Floor of a benchtop sampler that handles acids; it carries everything and drains leaks. 300 a year.

Datum: plan centre, underside; x right, y back, mm.
- Walls outside: 736 x 286, R14. All parts stand at z = 12.
- M5x16 cap screws from below, heads hidden, at (±130,±135.5), (±352,±135.5), (±96.5,-98), (-361.5,±12), (360,-37), (360,69), (-295,50), (305,50), (-265,120), (207,120).
- Feet, 20 across, 6 high, M4, showing 2: (±113,±117), (±332,±130), (-275,50), (285,50), (-245,120), (227,120).
- M3 threads: x -110/-20/70 with y 81/135; x 248/308 with y 82/128; (-117,65.5), (272,65.5), (289,-71), (317,-71), (155,127), (183,127), (232,95.5), (232,123.5), (-6,46), (-6,54).
- Drips: x -300 to 310, y ±22; pumps at (303,-100) and (300,105); hoses along x = 340.
- Outlet: right end, y = 0, z = 6; spigot 9 x 10, bore 7.
- A blocked outlet must spill outside, at the right.

Acid and 300 a year point to polypropylene, routed from both sides of 15 mm sheet. That leaves a 12 mm plate, 741 x 291, and a 3 mm kerb.

The main channel is 48 wide, so it catches the whole drip band. It falls 1:90 over 709 mm, and its sides fall 1:10 to a flat strip. It starts only 0.5 deep, so its sides would end above the plate there; the kerb closes them. Side channels under pumps and hoses fall 1:50 toward it.

The sump's floor is 0.1 below the outlet's bore, so it empties almost dry, and 2.4 mm of plate remains under it. A spillway 2 deep through the right edge stands 7.6 above that floor, below the plate's top.

Polypropylene creeps under screw heads. The eighteen M5 holes are therefore 7.8 across, for pressed-in metal sleeves, with 12.5 counterbores that hide the heads. M3 threads are melted-in inserts in blind holes, so they can't leak.

The model, in build123d:

```python
"""Base. Channels under the drips, the pumps and the hoses fall to a sump at the right end, which drains at its floor; if the outlet blocks, it spills through the right edge."""

import math
from functools import cache
from build123d import *

INSERT_L = {3: 6, 4: 6, 5: 8}
LEAD_IN = 0.5
SHEET = 1.52
PLATE_T = 12
POCKET_PITCH = 193
FOOT_SHOW = 2
FLOOR_Z = FOOT_SHOW + PLATE_T
WALL_L, WALL_W, WALL_R, BASE_LIP = 736, 286, 14, 2.5
END_X = WALL_L / 2 - SHEET
PILLAR_IN = 12
POST_AF = 10
POST_X = (130, 352)
POST_Y = 135.5
POST_SINK = 6
PROP_Y = -98
POSTS = [(i * x, j * POST_Y) for i in (-1, 1) for j in (-1, 1) for x in POST_X] + [(i * POCKET_PITCH / 2, PROP_Y) for i in (-1, 1)]
LIMITER_HOLE = 7.8
LIMITER_FLANGE = (12, 1)
FOOT_D, FOOT_H, FOOT_AT, FOOT_BESIDE = 20, 6, ((113, 117), (332, 130)), 20
RECESS_W = 82
TOWER_AT = (337, 16)
TRAVEL = (-240, 250)
RAIL_Y = 50
RAIL_W = 15
RAIL_X = sum(TRAVEL) / 2
PAD_W = 80
BUFFER = (15, 10)
LEG = (10, RAIL_W)
BACK_LEG_X = (-265, 207)
BACK_LEG_Y = 120
STOP_LEGS = [(x + i * (PAD_W / 2 + BUFFER[1] + LEG[0] / 2), RAIL_Y) for i, x in zip((-1, 1), TRAVEL)]
BACK_LEGS = [(x, BACK_LEG_Y) for x in BACK_LEG_X]
LEGS = STOP_LEGS + BACK_LEGS
BASE_END, BASIN_X, BASIN_W, BASIN_R, BASIN_FLAT, BASIN_SIDE = WALL_L / 2 + BASE_LIP, (-350, 359), 48, 5, 10, 1 / 10
BASIN_KERB, BASIN_KERB_END, HOSE_RUN_X, HOSE_RUN_W = (2, 3), 100, 340.5, 21
CHANNELS = [  # upper end, heading, length, width, depth at that end, and fall
    ((BASIN_X[0], 0), 0, BASIN_X[1] - BASIN_X[0], BASIN_W, 0.5, 1 / 90),  # the main channel, under the drips
    ((HOSE_RUN_X, -112), 90, 102, HOSE_RUN_W, 4, 1 / 50), ((HOSE_RUN_X, 119), -90, 109, HOSE_RUN_W, 4, 1 / 50),  # under the hoses
    ((280, -100), 0, 64, 24, 2.5, 1 / 50), ((268, 104.5), 0, 76, 29, 2.3, 1 / 50)]  # under the rinse pumps and the vacuum pump
OUTLET_Z = 8
OUTLET_D = 9
OUTLET_L = 10
OUTLET_BORE = 7
SUMP, SUMP_FLOOR = (30, 16), OUTLET_Z - OUTLET_BORE / 2 - FOOT_SHOW - 0.1
SPILL_Y, SPILL_W, SPILL_DEPTH = 40, 16, 2
DUCT_X = (-125, 280)
DUCT_END = 8
DUCT_SCREW_Y = 65.5
DUCT_SCREWS = [(DUCT_X[0] + DUCT_END, DUCT_SCREW_Y), (DUCT_X[1] - DUCT_END, DUCT_SCREW_Y)]
ANCHOR_X = -5
ANCHOR_L = 12
ANCHOR_HOLES = 8
FIXED_ANCHOR_X = RAIL_X + ANCHOR_X
FIXED_ANCHOR_SCREWS, SLED_ANCHOR_SCREWS = [[(x - ANCHOR_L / 2, RAIL_Y + j * ANCHOR_HOLES / 2) for j in (-1, 1)] for x in (FIXED_ANCHOR_X, ANCHOR_X)]
PUMP_AT = (303, -85)
BRACKET_HOLES = (28, 14)
VACUUM_AT = (278, 105)
VACUUM_HOLES = (60, 46)
INLET_PANEL_AT, SPLASH_WALL_AT = (169, WALL_W / 2 - SHEET - 0.5), (218, 109.5)
BOARD_AT = (-20, 108)
BOARD_HOLES = [(x, y) for x in (-90, 0, 90) for y in (-27, 27)]
LOW = (Align.CENTER, Align.CENTER, Align.MIN)
HIGH = (Align.CENTER, Align.CENTER, Align.MAX)
CUT = Mode.SUBTRACT
DOWN = (0, 0, -1)
EAST = (1, 0, 0)
NORTH = (0, 1, 0)


def corners(dx, dy=None, at=(0, 0)):
    """The four points of a rectangular hole pattern."""
    return [(at[0] + i * dx / 2, at[1] + j * (dy or dx) / 2) for i in (-1, 1) for j in (-1, 1)]


def facing(point, way):
    """A place whose z axis points that way."""
    return Plane(point, x_dir=NORTH if way[0] else EAST, z_dir=way).location


def section(*points):
    """A half section (radius, z) to revolve about Z."""
    with BuildSketch(Plane.XZ) as half:
        Polygon(*points, align=None)
    return half.sketch


@cache
def seat(d, depth, lead=LEAD_IN):
    """A bore under z = 0 with a lead-in."""
    with BuildPart() as hole:
        revolve(section((0, 0), (d / 2 + lead, 0), (d / 2, -lead), (d / 2, -depth), (0, -depth)), Axis.Z)
    return hole.part


def insert_hole(d):
    return seat(d + 1, INSERT_L[d] + 0.5, 0.3)


BOARD_POSTS = [(BOARD_AT[0] + x, BOARD_AT[1] + y) for x, y in BOARD_HOLES]
MOUNTS = corners(*VACUUM_HOLES, VACUUM_AT)
PUMP_BRACKET_PLACE, INLET_PANEL_PLACE, SPLASH_WALL_PLACE = [Pos(*at, FLOOR_Z) * Rot(Z=turn) for at, turn in ((PUMP_AT, 0), (INLET_PANEL_AT, 180), (SPLASH_WALL_AT, -90))]
BRACKET_SCREWS = [tuple((place * Pos(i * BRACKET_HOLES[0] / 2, BRACKET_HOLES[1])).position)[:2] for place in (PUMP_BRACKET_PLACE, INLET_PANEL_PLACE, SPLASH_WALL_PLACE) for i in (-1, 1)]
BASE_INSERTS = BOARD_POSTS + MOUNTS + DUCT_SCREWS + BRACKET_SCREWS + FIXED_ANCHOR_SCREWS
LEFT_PILLARS = [(POST_AF / 2 - END_X, j * PILLAR_IN) for j in (-1, 1)]
RIGHT_PILLARS = [(END_X - SHEET - POST_AF / 2, TOWER_AT[1] + j * (RECESS_W / 2 + PILLAR_IN)) for j in (-1, 1)]
PILLARS = LEFT_PILLARS + RIGHT_PILLARS
LIMITERS = POSTS + PILLARS + LEGS
FEET = [p for x, y in FOOT_AT for p in corners(2 * x, 2 * y)] + [(x + i * FOOT_BESIDE, y) for i, (x, y) in zip((1, -1, 1, 1), LEGS)]  # one beside each leg, so that the base doesn't bend under the drive


def channel(length, width, fall):
    """A channel of the basin: it falls along x from the origin, and its sides fall to a flat strip in the middle."""
    flat, half = BASIN_FLAT / 2, width / 2
    edge, top = (half - flat) * BASIN_SIDE, 2 * PLATE_T
    with BuildPart() as room:
        with BuildSketch(Plane.YZ):
            Polygon((-flat, 0), (flat, 0), (half, edge), (half, top), (-half, top), (-half, edge), align=None)
        extrude(amount=length * math.hypot(1, fall), dir=(1, 0, -fall))
        fillet(room.edges().filter_by(Axis.Z), BASIN_R)
    return room.part


def channel_place(start, heading, depth):
    return Pos(*start, PLATE_T - depth) * Rot(Z=heading)


def basin_kerb_plan():
    """Round the shallow end of the long channel."""
    left, wall = BASIN_X[0] - BASIN_KERB[0], BASIN_KERB[0]
    with BuildSketch(Plane.XY.offset(PLATE_T)) as plan:
        with Locations((left, 0)):
            Rectangle(BASIN_KERB_END - left, BASIN_W + 2 * wall, align=(Align.MIN, Align.CENTER))
        fillet(plan.vertices().group_by(Axis.X)[0], BASIN_R + wall)
    return plan.sketch


def sump_plan():
    with BuildSketch(Plane.XY.offset(SUMP_FLOOR)) as plan, Locations((BASIN_X[1], 0)):
        RectangleRounded(*SUMP, BASIN_R, align=(Align.MAX, Align.CENTER))
    return plan.sketch


with BuildPart() as base:
    with BuildSketch():
        RectangleRounded(WALL_L + 2 * BASE_LIP, WALL_W + 2 * BASE_LIP, WALL_R + BASE_LIP)
    extrude(amount=PLATE_T)
    chamfer(base.edges().group_by(Axis.Z)[0], 2 * LEAD_IN)
    chamfer(base.edges().group_by(Axis.Z)[-1], LEAD_IN)
    with Locations([(*p, PLATE_T) for p in BASE_INSERTS]):
        add(insert_hole(3), mode=CUT)
    extrude(basin_kerb_plan(), BASIN_KERB[1])
    for start, heading, length, width, depth, fall in CHANNELS:
        with Locations(channel_place(start, heading, depth)):
            add(channel(length, width, fall), mode=CUT)
    extrude(sump_plan(), PLATE_T, mode=CUT)
    with Locations((BASE_END, SPILL_Y, PLATE_T)):
        Box(2 * (BASE_END - HOSE_RUN_X), SPILL_W, SPILL_DEPTH, align=HIGH, mode=CUT)
    with Locations(facing((BASE_END - OUTLET_L, 0, OUTLET_Z - FOOT_SHOW), EAST)):  # the barb's socket
        Cylinder(OUTLET_D / 2, OUTLET_L, align=LOW, mode=CUT)
        CounterSinkHole(OUTLET_BORE / 2, OUTLET_D / 2, BASE_END - OUTLET_L - BASIN_X[1], 118)
    with Locations([facing((*p, 0), DOWN) for p in LIMITERS]):
        CounterBoreHole(LIMITER_HOLE / 2, LIMITER_FLANGE[0] / 2 + 0.25, POST_SINK + LIMITER_FLANGE[1])
    with Locations([facing((*p, 0), DOWN) for p in FEET]):
        CounterBoreHole(2, FOOT_D / 2 + 0.5, FOOT_H - FOOT_SHOW)

result = base.part
```
